Electronics sit at the open end of a robot joint. This part covers them, and comes off when a board is exchanged.

Datum: the joint's axis z, with x toward the neighbouring link.
- The housing's rim is 158 mm across outside, with a 4.5 mm wall. It lies in a plane through z 49 that rises toward +x at 25°.
- A soft seal needs a 2 mm gap between the rim and this part.
- Three spacers with M4 threads end at z 62.1, on a 112 mm circle at 60°, 180° and 300°. They set this part's height.
- Electronics fill a radius of 62 mm up to z 62.
- Nothing limits the height above, but the arm works close to people: no sharp edges and no open screw holes.
- Knocks from passing loads; IP54.
- 360 a year, all the same colour.

People touch this cover and loads knock it, so I want a tough shell, coloured right through, that shows no paint damage. PC-ABS, injection moulded, gives that, and 360 identical covers a year keep a mould in use.

The shell is 3 mm thick. The sides match the rim's 158 mm at z 49 and have 1° of draft. The open edge runs parallel to the sloping rim, 2 mm off it, so the seal is pressed evenly. The top slopes by 10° and has an 8 mm edge radius.

Three bosses reach down to the spacers, which carry the screw force; the thin edge only presses the seal. Each boss is a well with a 3 mm floor and a 4.5 mm hole. It is 8.4 mm wide at the bottom, enough for an M4 button head, and opens upward with the same draft. A push-in plug closes it just below the surface, against water and fingertips.

The outer corner of the open edge and the mouths of the three wells have a 0.5 mm radius, because people can touch them. Left sharp, that corner would be only 64° on the low side, where the draft sets it 0.6 mm proud of the housing. The radius leaves the seal 2.5 mm of flat edge.

The part in CadQuery (millimetres):

```python
"""Large cap."""

import math
import cadquery as cq

CLEAR = {3: 3.4, 4: 4.5, 5: 5.5, 6: 6.6, 8: 9, 10: 11, 12: 13.5}
CAP_WALL = 3
GASKET_GAP = 2
BOARD_T = 1.6
CAP_DRAFT = math.tan(math.radians(1))
CAP_ROUND = 0.5  # on the edges that people can touch

radius = 79
rim_z, rim_slant = 49, 25
top_z, top_slant, cap_edge = 83, 10, 8
m, spacer_pcd, spacer, top_spacer = 4, 112, 35, 8
brake_z = 17.5
board_z = brake_z + spacer
boss_z = board_z + BOARD_T + top_spacer


def polar(r, angle):
    return r * math.cos(math.radians(angle)), r * math.sin(math.radians(angle))


def ring(count, d):
    return [polar(d / 2, 180 / count + 360 * k / count) for k in range(count)]


def slanted(z, angle, offset=0):
    """A plane through the axis at z that rises toward the branch."""
    c, s = polar(1, angle)
    plane = cq.Plane(origin=(0, 0, z), xDir=(c, 0, s), normal=(-s, 0, c))
    return cq.Workplane(plane).workplane(offset=offset)


def cap_form(inset=0):
    """The lid's outside, or its inside at inset, with the mould's draft."""
    cone = cq.Solid.makeCone(
        radius - inset + CAP_DRAFT * rim_z,
        radius - inset - CAP_DRAFT * (2 * radius - rim_z),
        2 * radius,
    )
    above = slanted(top_z, top_slant, -inset).rect(400, 400).extrude(200)
    return (
        cq.Workplane(obj=cone)
        .cut(above)
        .faces("%PLANE").faces(">Z").edges()
        .fillet(cap_edge - inset)
    )


def cap_well():
    """A well in which one of the lid's screws sits."""
    r, hole, floor = m + 0.2, CLEAR[m] / 2, boss_z + CAP_WALL
    return (
        cq.Workplane("XZ")
        .polyline([
            (0, boss_z),
            (hole, boss_z),
            (hole, floor),
            (r, floor),
            (r + CAP_DRAFT * radius, floor + radius),
            (0, floor + radius),
        ])
        .close()
        .revolve(360, (0, 0, 0), (0, 1, 0))
    )


part = (
    cap_form()
    .cut(cap_form(CAP_WALL))
    .cut(slanted(rim_z, rim_slant, GASKET_GAP).rect(400, 400).extrude(-200))
)

above_bosses = slanted(top_z, top_slant, -CAP_WALL / 2).rect(400, 400).extrude(200)
for x, y in ring(3, spacer_pcd):
    boss = cq.Solid.makeCone(m + 1.9, m + 1.9 + CAP_DRAFT * radius, radius, cq.Vector(x, y, boss_z))
    part = part.union(cq.Workplane(obj=boss).cut(above_bosses))

for x, y in ring(3, spacer_pcd):
    part = part.cut(cap_well().translate((x, y, 0)))

flats = part.faces("%PLANE")
rim = flats.faces("<Z").val()
top = flats.faces(">Z").val()
mouths = [edge for wire in top.innerWires() for edge in wire.Edges()]

result = part.newObject([*rim.outerWire().Edges(), *mouths]).fillet(CAP_ROUND)
```
